- Needed: 10,000 a year, one per server air hood. It hangs across the air stream under a flat roof and turns the air down into the memory modules.
- Datum: middle rivet hole, on the mounting face. Sizes in mm.
- Five snap rivets, 3 mm shank, in a row across the stream at 0, ±48 and ±99.5. They go in from above and reach 4.5 below the face. Their grip is 2.1 to 3, of which the roof takes 1.5.
- The roof's middle hole is round; the others are slots along the row. It touches the baffle on pads round the rivets and on a bead 8 downstream.
- Free room: 129 to each side, 12.5 upstream, 45 downstream. Memory tops lie 39 below the face and must not be loaded by a rigid part.
- Air pressure up to 100 Pa, 70 °C, UL 94 V-0.

The load is small: 100 Pa on 254 x 31 mm is 0.8 N. What matters more is that the baffle gives way above the memory, so it is a hollow loop of 0.5 mm V-0 polypropylene sheet. A steel-rule die cuts blank and holes, and the strip is rolled hot round a form, with no mould to pay for.

The upstream face slopes at 60 degrees to turn the air down, and a 15 mm radius carries it off below. The loop is 31 mm deep, which leaves 8 mm over the memory. It reaches 11.2 mm upstream of the rivets, inside the 12.5 allowed.

The ends overlap by 14 mm under the roof and are heat-sealed. The rivets pass through both layers, so the grip is 1.5 + 1.0 = 2.5 mm. The outer layer runs 9 mm downstream, far enough to cover the bead. All holes are round, 3.2 mm, because the roof's slots take up heat growth.

The part in OpenSCAD (millimetres):

```openscad
// Baffle. The origin is the middle rivet hole, on the face that lies against the roof's pads and bead.

$fn = 96;
eps = 0.01;

BAFFLE_L = 254;
CURVE_X = -12;  // the curve starts so far from the rivets
SHEET = 0.5;
LAP_GAP = 0.02;
LAP_IN = 5;  // from the rivets to the inner end
LAP_OUT = 9;  // to the outer end
LOOP_R = 15;  // in the middle of the sheet
FOLD_R = 4.5;
RAMP = 60;  // the slope of the face that turns the air down
RAMP_L = (SHEET + LAP_GAP + (LOOP_R - FOLD_R) * (1 + cos(RAMP))) / sin(RAMP);
RIVET_Y = [-99.5, -48, 0, 48, 99.5];
HOLE_D = 3.2;

LAP_Z = -1.5 * SHEET - LAP_GAP;  // the middle of the inner lap
LOOP_C = [CURVE_X, LAP_Z - LOOP_R];
FOLD_C = [CURVE_X + (LOOP_R - FOLD_R) * sin(RAMP) + RAMP_L * cos(RAMP), -SHEET / 2 - FOLD_R];

// The points of an arc, from its start to its end angle.
function bend(centre, radius, start, end) =
    let (steps = ceil($fn * abs(end - start) / 360))
    [for (i = [0 : steps])
        let (a = start + (end - start) * i / steps)
        centre + radius * [cos(a), sin(a)]];

TOP = 90;  // where the bends meet the laps
FOOT = RAMP - 90;  // where they meet the ramp

module baffle() {
    rotate([90, 0, 0])
        linear_extrude(height = BAFFLE_L, center = true)
            polygon(concat(
                [[LAP_IN, LAP_Z + SHEET / 2]],
                bend(LOOP_C, LOOP_R + SHEET / 2, TOP, FOOT + 360),
                bend(FOLD_C, FOLD_R + SHEET / 2, FOOT, TOP),
                [[-LAP_OUT, 0], [-LAP_OUT, -SHEET]],
                bend(FOLD_C, FOLD_R - SHEET / 2, TOP, FOOT),
                bend(LOOP_C, LOOP_R - SHEET / 2, FOOT + 360, TOP),
                [[LAP_IN, LAP_Z - SHEET / 2]]
            ));
}

module rivet_holes() {
    for (y = RIVET_Y)
        translate([0, y, -3 * SHEET])
            cylinder(d = HOLE_D, h = 3 * SHEET + eps);
}

difference() {
    baffle();
    rivet_holes();
}
```
